Under a quadcopter's hull hangs a bay for a battery 103 x 252 x 55 mm that slides in from the nose. Take the hull's underside as z = 0 and y aft from the centre, in mm: the pack lies between z = -48 and 7 and stops at y = 128, and a payload plate limits the bay to z = -52. Eight M3 screws go up at (±60, ±42) and (±60, ±93); payload posts, 7 across, stand at (±58, ±29). The pack's socket has its back at y = 141, z = -18, with M3 threads at x = ±24. An M4 thumb screw with an 8 mm collar, on the centre line at z = -38, draws the pack aft and must stay captive. A drawer front 5 thick, with a finger recess 72 wide over its walls, closes the nose. A hard touchdown presses the floor with about 690 N; 100 a year, used in light rain.

The bay is a long box with a socket wall, a lock block and a recessed mouth. Powder printing in PA12 makes it in one piece without a tool, which suits 100 a year.

The skin is 2 mm, and the inside is 104 mm wide, so the pack has 0.5 mm a side. The floor drops 1 mm at the mouth to lead the pack in.

Four flanges, two on each side, are 62 mm long and 2.5 mm thick. They stand out 11.5 mm, to 131 mm over both sides, take the eight screws and leave the payload posts free between them. Under each head 2 mm remains: 690/8 = 86 N over π × 5.7 × 2 mm is 2.4 MPa in shear. The flange also bends over the 6 mm from wall to screw: 86 × 6 N mm on some 14 mm of its length, 14 × 2.5² / 6 mm³, is 35 MPa, against about 48 for PA12. The 2 mm floor, which spans the 104 mm, is the weaker place and needs a drop test: under an even load, 690 × 104 / 8 N mm over 252 × 2² / 6 mm³ is 53 MPa with its edges free, and 36 MPa with them held. That leaves no sure margin. If it cracks, make it 3 mm thick, for which there is room above the payload plate; that brings 24 MPa at most.

A block 15 mm wide stops the pack and carries a threaded insert. The thumb screw's thread passes through the insert, which then keeps it captive. Both sides have windows, with a 50 mm pillar between them.

The model, in CadQuery:

```python
"""Battery bay. The hull's underside, its shoulder, lies at z = -30; y runs aft from the centre."""

import cadquery as cq

CLEAR = {2: 2.4, 2.5: 2.9, 3: 3.4, 4: 4.5}
WALL, SKIN = 2.5, 2  # of the shoulder and the battery bay's flanges; of the sides and the belly
PLAN = [(54, -152), (77, -115), (118, -73), (103, 0), (118, 73), (77, 115), (54, 152)]
SHOULDER_PLAN = [(54, -140), (73, -111), (111, -73), (96, 0), (111, 73), (73, 111), (54, 149)]
BAND, SHOULDER, BELLY = -1, -30, -80  # heights of the hull's creases; the battery bay parts from it along the shoulder's
BELLY_W, BELLY_NOSE, BELLY_TAIL, BELLY_R, BELLY_EDGE = 108, -131, 143, 4, 3.5
SIDE_WINDOW, PILLAR = [(-88, -68), (-82, -42), (100, -42), (106, -68)], 50  # the pillar in the window's middle
BAY_FLANGE, BAY_FLANGE_Y, BAY_SEAT, BAY_SCREWS = (131, 62), 67, 2, [(x, y) for x in (-60, 60) for y in (-93, -42, 42, 93)]
BOSS_D = 10
HEAD_ROOM = 6.6
SOCKET, SOCKET_Y, SOCKET_Z, SOCKET_PITCH, SOCKET_PAD, SOCKET_SEAT = (60, 13, 20), 128, -48, 48, 5, 3.5  # battery socket
SLIDE_PLAY, BEZEL_T, MOUTH = 0.4, 5, (-128, -118, 1.2)  # the floor's lead-in: from, to, deep
BATTERY = (103, 252, 55)
FLOOR, BATTERY_NOSE = BELLY + SKIN, SOCKET_Y - BATTERY[1]
RECESS_ROOM = 76
LOCK_Z, LOCK_SEAT, LOCK_BLOCK, LOCK_INSERT = -68, 142, 15, 6
LOCK_L = 20
LOCK_KNOB = (16, 3.5, 8, 6)


def belly_plan(z, inset=0):
    t = (z - SHOULDER) / (BELLY - SHOULDER)
    nose, tail = (a + t * (b - a) for a, b in ((SHOULDER_PLAN[0][1], BELLY_NOSE), (SHOULDER_PLAN[-1][1], BELLY_TAIL)))
    plan = cq.Sketch().rect(BELLY_W - 2 * inset, tail - nose - 2 * inset).vertices().fillet(BELLY_R - inset)
    return plan.moved(cq.Location(cq.Vector(0, (nose + tail) / 2, z)))


def belly_skin():
    return (
        cq.Workplane("XY")
        .placeSketch(belly_plan(BELLY), belly_plan(SHOULDER))
        .loft()
        .faces("<Z")
        .edges()
        .fillet(BELLY_EDGE)
    )


def belly_room():
    return (
        cq.Workplane("XY")
        .placeSketch(belly_plan(FLOOR, SKIN), belly_plan(SHOULDER + WALL + 1, SKIN))
        .loft()
        .faces("<Z")
        .edges()
        .fillet(BELLY_EDGE - SKIN)
    )


def bezel_room(depth, top):
    """All that lies within a depth of the nose's sloping face, up to a height."""
    face = [(BELLY_NOSE + 0.5, BELLY - 3), (SHOULDER_PLAN[0][1], SHOULDER), (PLAN[0][1], top)]
    side = [(y + depth, z) for y, z in face] + [(PLAN[0][1] - 10, top), (PLAN[0][1] - 10, BELLY - 3)]
    return cq.Workplane("YZ").polyline(side).close().extrude(BELLY_W, both=True)


# flanges under the hull
flanges = (
    cq.Workplane("XY", origin=(0, 0, SHOULDER))
    .rarray(1, 2 * BAY_FLANGE_Y, 1, 2)
    .rect(*BAY_FLANGE)
    .extrude(-WALL)
    .edges("|Z")
    .fillet(5)
)
screws = cq.Workplane("XY", origin=(0, 0, SHOULDER)).pushPoints(BAY_SCREWS).circle(CLEAR[3] / 2).extrude(-WALL)
heads = cq.Workplane("XY", origin=(0, 0, SHOULDER - BAY_SEAT)).pushPoints(BAY_SCREWS).circle(HEAD_ROOM / 2).extrude(-WALL)
bay = belly_skin().union(flanges).cut(screws).cut(heads).cut(belly_room())

# Side windows, mouth
for end, y in ((SIDE_WINDOW[:2], -PILLAR / 2), (SIDE_WINDOW[2:], PILLAR / 2)):
    corners = [*((y, z) for _, z in end), *end[::-1]]
    window = cq.Sketch().polygon([*corners, corners[0]]).vertices().fillet(3)
    bay = bay.cut(cq.Workplane("YZ").placeSketch(window).extrude(BELLY_W / 2 + 1, both=True))
bay = bay.cut(bezel_room(BEZEL_T, BAND))
recess = cq.Workplane("XY", origin=(0, BATTERY_NOSE + SLIDE_PLAY - 10, BELLY)).rect(RECESS_ROOM, 20).extrude(WALL)
flare = [(MOUTH[0], FLOOR - MOUTH[2]), (MOUTH[1], FLOOR), (MOUTH[0], FLOOR + 1)]
lead_in = cq.Workplane("YZ").polyline(flare).close().extrude(BELLY_W / 2 - BELLY_EDGE - 1, both=True)
bay = bay.cut(recess).cut(lead_in)

# Pads for the battery socket
pad_points = [(0, side * SOCKET_PITCH / 2) for side in (-1, 1)]
pad_plane = cq.Workplane("ZX", origin=(0, SOCKET_Y + SOCKET[1], SOCKET_Z))
seat_plane = cq.Workplane("ZX", origin=(0, SOCKET_Y + SOCKET[1] + SOCKET_SEAT, SOCKET_Z))
bay = (
    bay.union(pad_plane.pushPoints(pad_points).circle(BOSS_D / 2 + 1).extrude(SOCKET_PAD))
    .cut(pad_plane.pushPoints(pad_points).circle(CLEAR[3] / 2).extrude(20, combine=False))
    .cut(seat_plane.pushPoints(pad_points).circle(HEAD_ROOM / 2).extrude(20))
)

# Block that the pack is drawn against: room for the lock screw's thread, its insert and its collar
block = (
    cq.Workplane("XY", origin=(0, SOCKET_Y, BELLY))
    .box(LOCK_BLOCK, 20, LOCK_Z + LOCK_BLOCK / 2 - BELLY, centered=(True, False, False))
    .intersect(belly_skin())
)
lock_plane = cq.Workplane("ZX", origin=(0, LOCK_SEAT, LOCK_Z))
bay = (
    bay.union(block)
    .cut(lock_plane.circle(CLEAR[4] / 2).extrude(-LOCK_L, combine=False))
    .cut(lock_plane.circle(2.5).extrude(-LOCK_INSERT, combine=False))
    .cut(lock_plane.circle(LOCK_KNOB[2] / 2 + 0.5).extrude(LOCK_L, combine=False))
)

result = bay
```
